Each wheel of a field robot has a steel guard bar beside its tyre, and this part carries one end of that bar out from the chassis; a machine has eight, which makes 640 a year. Measured from the machine's centreline and the ground, it starts at a 30 mm wide steel foot plate whose face is 90 mm out and 280 to 331 mm high, with an M6 socket screw at 316 mm that must stay reachable from outside, and it ends at the bar's inner face, 222 mm out, where an M6 bolt passes through the bar at 273 mm. The tyre reaches 212 mm out and 284 mm high at this place, and a post caught by the bar puts 430 N along the direction of travel on each support, in mud and rain.

The arm has to pass over the tyre and come down outside it, so it is one 30 mm strip of 6 mm plate, laser-cut and folded once with a 10 mm inside radius. Its underside at 294 mm clears the tyre by 10 mm. Its top at 300 mm leaves 11 mm below the head of the foot's screw for a key.

The down-turned leg is only 4 mm from the tyre's side. A nut behind it wouldn't fit, so the leg itself is tapped M6 through its full 6 mm. It runs on 17 mm below the hole.

The caught post bends the arm on its wide side: 430 N × 134 mm = 58 N m on 6 × 30² / 6 = 900 mm³, or 64 MPa. S355 leaves ample reserve for harder knocks. The inner end is cut square to be welded to the foot.

CAD program (CadQuery, mm):

```python
"""Guard bracket. An arm that is welded to its foot."""

import cadquery as cq

CHASSIS_W = 160
CHASSIS_T = 4
WALL_Y = CHASSIS_W / 2
GUARD_Y = 222
GUARD_SCREW_Z = 273
BRACKET_W = 30
BRACKET_T = 6
BRACKET_BEND = 10
BRACKET_ARM_Z = 294
BRACKET_END_Z = 256

root = WALL_Y + CHASSIS_T + BRACKET_T
inner_y = GUARD_Y - BRACKET_T
top_z = BRACKET_ARM_Z + BRACKET_T
bend_y = inner_y - BRACKET_BEND
bend_z = BRACKET_ARM_Z - BRACKET_BEND

bracket = (
    cq.Workplane("YZ")
    .moveTo(root, BRACKET_ARM_Z)
    .lineTo(root, top_z)
    .lineTo(bend_y, top_z)
    .tangentArcPoint((GUARD_Y, bend_z), relative=False)
    .lineTo(GUARD_Y, BRACKET_END_Z)
    .lineTo(inner_y, BRACKET_END_Z)
    .lineTo(inner_y, bend_z)
    .tangentArcPoint((bend_y, BRACKET_ARM_Z), relative=False)
    .close()
    .extrude(BRACKET_W / 2, both=True)
)

screw_hole = (
    cq.Workplane("XZ", origin=(0, GUARD_Y, GUARD_SCREW_Z))
    .circle(6 / 2)
    .extrude(BRACKET_T)
)

result = bracket.cut(screw_hole)
```
